To take the play out of a robot's roll drive, a second gear sits beside the pinion and is sprung against it, so that the two press opposite flanks of one wheel. Design that second gear; 400 are needed a year. The pinion has 50 teeth of module 1.5. From its front face, taken as zero, a 40 mm journal stands forward, with a circlip at 7.6 mm. The wheel's teeth reach to 7 mm. Six coil springs, 6 mm across, lie along the tangent at 27 mm radius, with their centres in the plane of the pinion's face. They are 13.4 mm long when free and 10 mm when the gear is wound on by one tooth, and press with about 54 N each. A 2.5 mm pin, put in from the front and reaching 3 mm into the pinion at the same radius, holds the wind until the wheel is in mesh. Everything runs in grease.

To share the wheel, the gear copies the pinion's 50 teeth of module 1.5. It is 7.5 mm wide, which covers the wheel's last 7 mm and leaves 0.1 mm of float before the circlip, so it can turn freely on its 40 mm bore.

Half of each spring lies in this gear. Six pockets, 3.1 mm deep, are milled into the face toward the pinion. They are 13.4 mm long, so a spring drops in free and is squeezed as the gear is wound on. They are 9 mm wide because the 3 mm cutter rounds the corners, and the flat end must still be as wide as the spring. Behind them 4.4 mm of steel remains, and about 3 mm out to the tooth roots.

The springs give 6 x 54 N x 27 mm, or 8.7 N m. The pin's hole goes right through, between two pockets. The gear is 16MnCr5, case hardened against constant flank pressure, and ground in the bore.

CAD program (FreeCAD, mm):

```python
"""Roll scissor gear. z runs forward, and the pinion's front face lies at z = 125."""

import math
import FreeCAD as App
import Part
from FreeCAD import Vector

ORIGIN, AXIS = Vector(0, 0, 0), Vector(0, 0, 1)


def polar(radius, angle):
    return Vector(radius * math.cos(math.radians(angle)), radius * math.sin(math.radians(angle)), 0)


LEAD_IN = 0.5
MODULE, TEETH = 1.5, 50
BACKLASH = 0.08  # off each tooth; the flanks are hobbed and not ground
SHAFT = 40  # DIN 471
COIL_OUTER, COIL_FITTED = 6, 10
WIDTH, COUNT, RADIUS = 7.5, 6, 27
Z0 = 125
Z1 = Z0 + WIDTH
END_FLOAT, SETTING_HOLE = 0.1, 2.5
TIP = MODULE * (TEETH + 2)


def flank_play():
    """The angle from the middle of a pinion's play to the wheel's flank."""
    return math.degrees(2 * BACKLASH / MODULE / TEETH)


def wind():
    """How far one tooth squeezes a scissor gear's springs."""
    return 2 * math.pi * RADIUS / TEETH


def spring_pocket(angle):
    cutter = COIL_OUTER / 2
    width, length = COIL_OUTER + cutter, COIL_FITTED + wind()
    pocket = Part.makeBox(width, length, COIL_OUTER / 2 + END_FLOAT,
                          Vector(RADIUS - width / 2, -COIL_FITTED / 2, Z0))
    upright = [e for e in pocket.Edges if e.BoundBox.ZLength > 1]
    return pocket.makeFillet(cutter / 2, upright).rotated(ORIGIN, AXIS, angle)


def scissor_blank():
    """The turned ring, with a lead-in on each square edge."""
    r0, r1, c = SHAFT / 2, TIP / 2, LEAD_IN
    section = [(r0 + c, Z0), (r1 - c, Z0), (r1, Z0 + c), (r1, Z1 - c),
               (r1 - c, Z1), (r0 + c, Z1), (r0, Z1 - c), (r0, Z0 + c)]
    points = [Vector(r, 0, z) for r, z in section]
    ring = Part.Face(Part.makePolygon(points + points[:1]))
    # the seam lies in a tooth gap
    return ring.rotated(ORIGIN, AXIS, 180 / TEETH).revolve(ORIGIN, AXIS, 360)


def teeth():
    """The outline of a spur gear with 20 degree involute teeth."""
    pitch, pressure = MODULE * TEETH / 2, math.radians(20)
    base, root, top = pitch * math.cos(pressure), pitch - 1.25 * MODULE, TIP / 2 + 0.1
    foot = max(base, root + 0.3 * MODULE)

    def half_tooth(radius):
        roll = math.acos(base / radius)
        return math.degrees((math.pi * MODULE / 2 - BACKLASH) / (2 * pitch) + math.tan(pressure) - pressure - math.tan(roll) + roll)

    edges, step, heel = [], 360 / TEETH, half_tooth(foot) + math.degrees(0.15 * MODULE / root)
    for k in range(TEETH):
        angle = k * step
        rising, falling = [[polar(radius, angle + side * half_tooth(radius)) for radius in (foot, pitch, top)] for side in (-1, 1)]
        edges += [Part.LineSegment(polar(root, angle - heel), rising[0]).toShape(),
                  Part.Arc(*rising).toShape(),
                  Part.LineSegment(rising[2], falling[2]).toShape(),
                  Part.Arc(*falling[::-1]).toShape(),
                  Part.LineSegment(falling[0], polar(root, angle + heel)).toShape(),
                  Part.LineSegment(polar(root, angle + heel), polar(root, angle + step - heel)).toShape()]
    return Part.Face(Part.Wire(edges))


piece = scissor_blank()
cuts = [Part.makeCylinder(SETTING_HOLE / 2, WIDTH + 1, Vector(RADIUS, 0, Z0))]
cuts += [spring_pocket(2 * flank_play() + 360 * (k + 0.5) / COUNT) for k in range(COUNT)]
for cut in cuts:
    piece = piece.cut(cut)
piece = piece.common(teeth().translated(Vector(0, 0, Z0 - 1)).extrude(Vector(0, 0, WIDTH + 2)))

result = piece
Part.show(result)
```
